The hollow lower arm of our robot has two hand openings in its side, used to pull the cable harness through. Once the harness is in, they need closing so that fingers and stray straps stay out.

Measure from the midpoint between the openings, with "along" meaning along the arm. Each opening is 92 long and 60 wide with 20 mm corners, centred 57 mm along either way. They share one machined pad, about 256 x 102. Six M5 threads are ready at 0 and ±114 along, 39 either side. No pressure and no sealing duty, only knocks and the arm's own motion. The arm is orange, and this shows. 300 a year.

One cover for both openings saves a second set of screws, and the land between the openings supports it in the middle. It is 2 mm DC01 sheet, laser-cut flat, tumbled and powder coated in the arm's orange.

At 250 x 96 it stays 3 mm inside the pad all round, so a small casting error doesn't leave an edge hanging over. It overlaps the openings by 18 mm at the sides and 22 at the ends. The 12 mm corners leave nothing sharp to catch a sleeve.

Six 5.5 mm holes match the threads, with 9 mm from hole centre to the long edges. With a screw every 114 mm, the sheet has no long free edge to rattle while the arm moves.

CAD program (FreeCAD, mm):

```python
"""Arm cover."""

import FreeCAD as App
import Part
from FreeCAD import Vector

CLEAR = {3: 3.4, 4: 4.5, 5: 5.5, 6: 6.6, 8: 9, 10: 11, 12: 13.5, 16: 17.5}
PANEL_T = 2
ARM_COVER_SIZE = (250, 96)
ARM_COVER_SCREWS = [(y, z) for y in (-114, 0, 114) for z in (-39, 39)]


def prism(width, height, low, high, r):
    """An outline with round corners, extruded along z."""
    box = Part.makeBox(width, height, high - low, Vector(-width / 2, -height / 2, low))
    upright = [e for e in box.Edges if e.BoundBox.ZLength > (high - low) / 2]
    return box.makeFillet(r, upright)


def drilled(x, y, top, d, depth):
    """A through hole from the face inward."""
    return Part.makeCylinder(d / 2, depth + 1, Vector(x, y, top - depth))


t = PANEL_T
r = 12
holes = [(z, y, CLEAR[5]) for y, z in ARM_COVER_SCREWS]

part = prism(ARM_COVER_SIZE[1], ARM_COVER_SIZE[0], 0, t, r)
for x, y, d in holes:
    part = part.cut(drilled(x, y, t, d, t))

result = part
Part.show(result)
```
